Needed: 200 a year of a cross frame that holds the aft end of a servo tray in a small drone's body. The body there is 84.4 mm wide and 90 mm deep outside, with a 1.1 mm wall, corner radii of 6 mm above and 16 mm below, and a deck that falls and a belly that rises by 1.5° from the centre line outward. Measured up from the belly's outer face, the tray lies at 54 to 57 mm, with 14 mm wide tabs centred 30 mm to each side. Its 26 mm wide tongue runs on aft through the frame, and a receiver 26 mm wide and 9 mm high must slide through on top of it. Two 3 mm push rods pass at 75 mm, one 3.5 mm left and one 7.5 mm right of centre. A seam strip 16 mm wide, necked to 12 mm at the frame, passes above 87.9 mm. Two stalled servos push the tray fore and aft with 60 N together.

The frame must hold the tray firmly while leaving its middle open for tongue, receiver and rods. It is 3 mm plywood, laser-cut, so slots and outline come out of one cut.

One upper opening, 36 × 27 mm, serves all three. It starts at the tray's underside, so the tongue rests on the wood, and it leaves 4.5 mm above the rods. The tray's tabs have their own slots on both sides, with 0.2 mm of play.

A second opening below, 62 × 38 mm with 10 mm corners, saves about 5 g. The 6 mm bar between the two openings supports tongue and tabs. The outline stands 0.1 mm off the wall for glue, and a notch at the top takes the seam strip.

The part in CadQuery (millimetres):

```python
"""Bay frame. x runs to the body's left, y up and z forward; y = 0 lies 28 mm below the belly's outer face."""

import math
import cadquery as cq

DECK = 118
BELLY = 28
HALF_WIDTH = 43
TAIL_X, NOSE_X = 90, 876  # the shell's ends
WALL = 1.1
DRAFT = 1.5  # deck and belly fall away from the centre seam
BOND = 0.1
REAR_ROWS = [(TAIL_X, 15, 94, DECK, 6, 7), (140, 19.5, 79, DECK, 6, 10), (210, 26, 56, DECK, 6, 13), (280, 32.5, 39, DECK, 6, 15),
             (350, 38.5, 29, DECK, 6, 16), (400, 42, BELLY, DECK, 6, 16), (440, HALF_WIDTH, BELLY, DECK, 6, 16)]
NOSE_ROWS = [(780, HALF_WIDTH, BELLY, DECK, 6, 16), (805, 42, 29, DECK, 6, 16), (828, 37.5, 34, 117.5, 8, 18), (850, 29.5, 46, 112, 14, 20),
             (866, 21.5, 60.5, 105, 18, 19), (872, 19.2, 64.6, 103.2, 18, 18), (NOSE_X, 19, 65, 103, 18, 18)]
BODY_ROWS = REAR_ROWS + NOSE_ROWS
SEAM_NECK = 12
PLY, PLATE_T, TAB_PLAY = 3, 6, 0.2
BAY_FRAME_X = 405
SERVO_TRAY_Z = 82
PLATE_Z = 109.9
AFT_TAB = (30, 14)


def sin(degrees):
    return math.sin(math.radians(degrees))


def cos(degrees):
    return math.cos(math.radians(degrees))


def tan(degrees):
    return math.tan(math.radians(degrees))


def row_at(rows, x):
    """The row at x, and its slopes, on smooth curves that pass through the rows and never overshoot them."""
    rates = [[(v - u) / (b[0] - a[0]) for u, v in zip(a, b)] for a, b in zip(rows, rows[1:])]
    slopes = [rates[0], *([2 * p * q / (p + q) if p * q > 0 else 0 for p, q in zip(a, b)] for a, b in zip(rates, rates[1:])), rates[-1]]
    k = max(0, min(len(rows) - 2, sum(r[0] <= x for r in rows) - 1))
    h = rows[k + 1][0] - rows[k][0]
    t = (x - rows[k][0]) / h
    ends = list(zip(rows[k], rows[k + 1], slopes[k], slopes[k + 1]))
    return ([(1 + 2 * t) * (1 - t) ** 2 * a + t * (1 - t) ** 2 * h * p + t * t * (3 - 2 * t) * b + t * t * (t - 1) * h * q for a, b, p, q in ends],
            [6 * t * (t - 1) * (a - b) / h + (1 - t) * (1 - 3 * t) * p + t * (3 * t - 2) * q for a, b, p, q in ends])


def section(rows, x, inset=0):
    """The outline at x, inset from the skin."""
    (_, w, low, high, upper, lower), slope = row_at(rows, x)
    w, low, high = w - inset * math.hypot(1, slope[1]), low + inset * math.hypot(1, slope[2]), high - inset * math.hypot(1, slope[3])
    upper, lower, turn = upper - inset, lower - inset, 90 - DRAFT
    top = high - tan(DRAFT) * (w - upper) - upper / cos(DRAFT)
    bottom = low + tan(DRAFT) * (w - lower) + lower / cos(DRAFT)
    shoulder = [(w - upper + upper * cos(a), top + upper * sin(a)) for a in (turn, turn / 2, 0)]
    chine = [(w - lower + lower * cos(a), bottom - lower * sin(a)) for a in (0, turn / 2, turn)]
    return (
        cq.Workplane("XY")
        .moveTo(0, high)
        .lineTo(*shoulder[0])
        .threePointArc(*shoulder[1:])
        .lineTo(*chine[0])
        .threePointArc(*chine[1:])
        .lineTo(0, low)
        .mirrorY()
    )


def tab_slots(z, thickness, y, width):
    return (
        cq.Workplane("XY")
        .pushPoints([(y, z + thickness / 2), (-y, z + thickness / 2)])
        .rect(width + TAB_PLAY, thickness + TAB_PLAY)
        .extrude(PLY)
    )


STRIP_UNDER = PLATE_Z + PLATE_T  # the underside of the seam strip

# For the neck of the joining strip
seam_notch = cq.Workplane("XY").center(0, STRIP_UNDER + 3).rect(SEAM_NECK + TAB_PLAY, 6).extrude(PLY)

# both rods, and the receiver on the tray's tongue
rod_window = (
    cq.Workplane("XY", origin=(0, SERVO_TRAY_Z, 0))
    .box(36, 27, PLY, centered=(True, False, False))
    .edges("|Z")
    .fillet(3)
)

lower_window = (
    cq.Workplane("XY", origin=(0, 57, 0))
    .box(62, 38, PLY, centered=(True, True, False))
    .edges("|Z")
    .fillet(10)
)

result = (
    section(BODY_ROWS, BAY_FRAME_X, WALL + BOND)
    .extrude(PLY)
    .cut(tab_slots(SERVO_TRAY_Z, PLY, *AFT_TAB))
    .cut(seam_notch)
    .cut(rod_window)
    .cut(lower_window)
)
```
